This yoke closes the magnetic circuit over three transformer legs. It must come off again so that coils can be changed. Origin: yoke centre line, over the middle leg.

- Leg axes: x −276, 0 and 276 mm.
- The legs are stepped. Packets 130, 120, 105, 90, 70 and 50 mm wide end 49, 65, 78, 86, 94 and 99 mm either side of the mid-plane.
- The outer legs end in 45° cuts. The middle leg ends in a right-angled point on the yoke's centre line.
- Flux: as in a leg, 1.67 T in 215 cm² of steel. The whole core may lose 480 W.
- Clamps press on front and back. Their studs, M12, pass at x ±362.
- An earth strap, 20 x 0.5 mm, enters from above at x 120. It goes 30 mm deep, against the front of the 120 mm packet.
- Hot oil. 500 a year.

The yoke carries the same flux as a leg, so it repeats the legs' six packets. A smaller section would run above 1.67 T and lose more.

It is stacked from sheared sheets of grain-oriented steel, with the grain along the yoke. Both ends are cut at 45° to meet the outer legs, and a right-angled notch reaches up to the centre line for the middle leg's point. In the widest packet the top edge is 682 mm long, and the notch is 130 mm wide and 65 mm deep.

All sheets of a packet are cut alike, but they are not laid flush. Flush sheets leave a gap straight through the stack at each leg, with no steel lapping it, and the magnetising current and the loss rise. So the sheets are laid in turn at −8, −4, 0, 4 and 8 mm along x, over and over, and each joint is lapped by the sheets beside it. The model draws them all at the middle step.

The designer of the legs and the lower yoke is asked for the same steps. Where a sheet of this yoke lies 4 mm to the right, the right leg's sheet sits 4 mm lower and the left leg's 4 mm higher. The middle leg's upper point is cut 4 mm to the right and its lower point 4 mm to the left, where the lower yoke's sheet lies.

No bolt passes through the steel. The outermost sheets end at x ±349 and the studs run 7 mm outside them, so no hole narrows the flux path. With the clamps off, the sheets lift out and free the coils.

A pocket, 20 mm wide and 0.5 mm deep, takes the earth strap in the front of the 120 mm packet. The few sheets that it cuts are notched to suit their steps, so that the notches line up at x 120 once the sheets are laid. The strap is gripped there without spreading the packets.

The model, in build123d:

```python
"""Top yoke. The earth strap is tucked between two packets."""

from build123d import *

PACKETS = ((130, 49), (120, 65), (105, 78), (90, 86), (70, 94), (50, 99))
LIMB_PITCH = 276
STRAP_X = 120
STRAP_W = 20
STRAP_T = 0.5
STRAP_TUCK = 30


def outline(corners, plane=Plane.XY):
    """A closed sketch through (u, v) corners; a third number rounds that corner."""
    with BuildSketch(plane) as sketch:
        with BuildLine():
            Polyline([corner[:2] for corner in corners], close=True)
        make_face()
        for u, v, radius in (corner for corner in corners if len(corner) == 3):
            fillet(sketch.vertices().sort_by_distance((u, v, 0))[0], radius)
    return sketch.sketch


def stacked(sheet):
    """Packets along y; sheet(h) gives the corners of a lamination of half width h."""
    with BuildPart() as part:
        for width, half_stack in PACKETS:
            extrude(outline(sheet(width / 2), Plane.XZ), half_stack, both=True)
    return part.part


def make_lower_yoke():
    p = LIMB_PITCH
    return stacked(lambda h: [(-p - h, -h), (p + h, -h), (p - h, h), (h, h), (0, 0), (-h, h), (h - p, h)])


# Drawn at the middle step: the sheets are laid in turn at -8, -4, 0, 4 and 8 along x, to lap their joints with the legs
width, y = PACKETS[1]
with BuildPart() as part:
    add(make_lower_yoke())
    mirror(about=Plane.XY, mode=Mode.REPLACE)
    with Locations((STRAP_X, STRAP_T / 2 - y, width / 2)):
        Box(STRAP_W, STRAP_T, 2 * STRAP_TUCK, mode=Mode.SUBTRACT)

result = part.part
```
